Four legs swing out of the stand of a warning triangle. This one shares its storage space with another leg and must pass over it.

Datum: the knee, where the pivot axis meets the folded leg's level; x outward along the stand, y up, z forward.

- Socket: 6.2 mm bore, 17.3 mm deep, leaning 10° toward +x as it rises. Its lowest 5.4 mm are relieved.
- Open, 97° from folded, the leg lies in a round seat for 6 mm stock, 10 mm from the axis.
- Folded, it lies along -x at z = 4.4. The other leg, 6 mm thick, lies there at y = 0, from x = -390 to its tip at x = -54. A shelf at y = 5 runs from x = -43 to x = -372. Ledges above have their undersides at y = 13.2.
- Room ends at x = -392.
- The open foot stands 69 mm below the knee and at least 360 mm forward.
- Load: 8 N upward at the foot.
- Wet roads; 600,000 a year.

A single bent wire can be axle, leg and foot at once. Mild steel wire of 6 mm fits the seat and the bore, with a thin coat of dip paint. At the knee, 8 N × 380 mm makes 3.0 N m, or about 143 MPa, well below the 235 MPa yield.

The axle is 17.2 mm long and stands in the socket's full depth. From the knee the root runs 25 mm straight, past the seat, and drifts 4.4 mm forward to reach the storage line. Then a crank at 38° lifts the wire 10 mm, which leaves 0.2 mm under the ledges. Its last bend ends at x = -40, before the shelf and the other leg's tip, and leaves 4 mm between the two wires along the run.

The run goes on to x = -375. On the leaning axis this length brings the open foot 69 mm down and 379 mm forward. The last 13 mm bend down 18°, so the cut edge meets the road more steeply. Folded, the foot dips beyond the shelf's end to only 0.2 mm above the other leg, so paint or a steeper bend can make the two touch. This bend must come down to 16 ± 1°: at 17° the gap is 0.4 mm, enough for two coats thin enough for the bore, and at 15° the open foot stands just 0.6 mm higher.

Every bend has a 6 mm centre-line radius, one wire diameter, which suits a CNC wire former with one tool.

The model, in FreeCAD:

```python
"""Cranked leg."""

from math import cos, radians, sin, tan
import FreeCAD as App
import Part
from FreeCAD import Vector

LENS_W = 30
RIM = 2
ARM_W = LENS_W + 2 * RIM
WIRE, BEND_R, WIRE_CHAMFER = 6, 6, 0.2
AXLE_Z = 4.1
LEG_Y = -34.5
LEG_Z = 8.5
AXLE_LEAN = 10  # they lean outward, so the feet drop as the legs open
CRANK, CRANK_X, CRANK_ANGLE = 10, 25, 38
CRANKED_RUN, STRAIGHT_RUN, FOOT, FOOT_ANGLE = 375, 348, 13, 18
LEAN = radians(AXLE_LEAN)
SOCKET_Y = -ARM_W / 2 - 1  # the sockets reach nearly up to the triangle's lower arm
AXLE_L = (SOCKET_Y + 0.4 - LEG_Y) / cos(LEAN)


def leg_points(cranked):
    """Corners of a leg's centre line, from the axle's tip to the foot; the knee is the origin. A cranked leg lies in front of it, a straight one behind."""
    z = (LEG_Z - AXLE_Z) * (1 if cranked else -1)
    crank = [Vector(-CRANK_X - CRANK / tan(radians(CRANK_ANGLE)), CRANK, z)] if cranked else []
    ankle = Vector(-CRANKED_RUN, CRANK, z) if cranked else Vector(-STRAIGHT_RUN, 0, z)
    foot = Vector(-FOOT * cos(radians(FOOT_ANGLE)), -FOOT * sin(radians(FOOT_ANGLE)), 0)
    axle_tip = Vector(AXLE_L * sin(LEAN), AXLE_L * cos(LEAN), 0)
    return [axle_tip, Vector(0, 0, 0), Vector(-CRANK_X, 0, z), *crank, ankle, ankle + foot]


def bent_path(points, radius):
    """Wire through the points, with its corners rounded to the radius."""
    edges = []
    start = points[0]
    for before, corner, after in zip(points, points[1:], points[2:]):
        u = (before - corner).normalize()
        v = (after - corner).normalize()
        half = u.getAngle(v) / 2
        setback = radius / tan(half)
        arc_start = corner + u * setback
        arc_mid = corner + (u + v).normalize() * (radius / sin(half) - radius)
        arc_end = corner + v * setback
        edges.append(Part.LineSegment(start, arc_start).toShape())
        edges.append(Part.Arc(arc_start, arc_mid, arc_end).toShape())
        start = arc_end
    edges.append(Part.LineSegment(start, points[-1]).toShape())
    return Part.Wire(edges)


cranked = True

points = leg_points(cranked)
path = bent_path(points, BEND_R)

profile = Part.Wire(Part.makeCircle(WIRE / 2, points[0], points[1] - points[0]))
wire = path.makePipeShell([profile], True, False)
end_edges = [e for f in wire.Faces if isinstance(f.Surface, Part.Plane) for e in f.Edges]
wire = wire.makeChamfer(WIRE_CHAMFER, end_edges)

result = wire
Part.show(result)
```
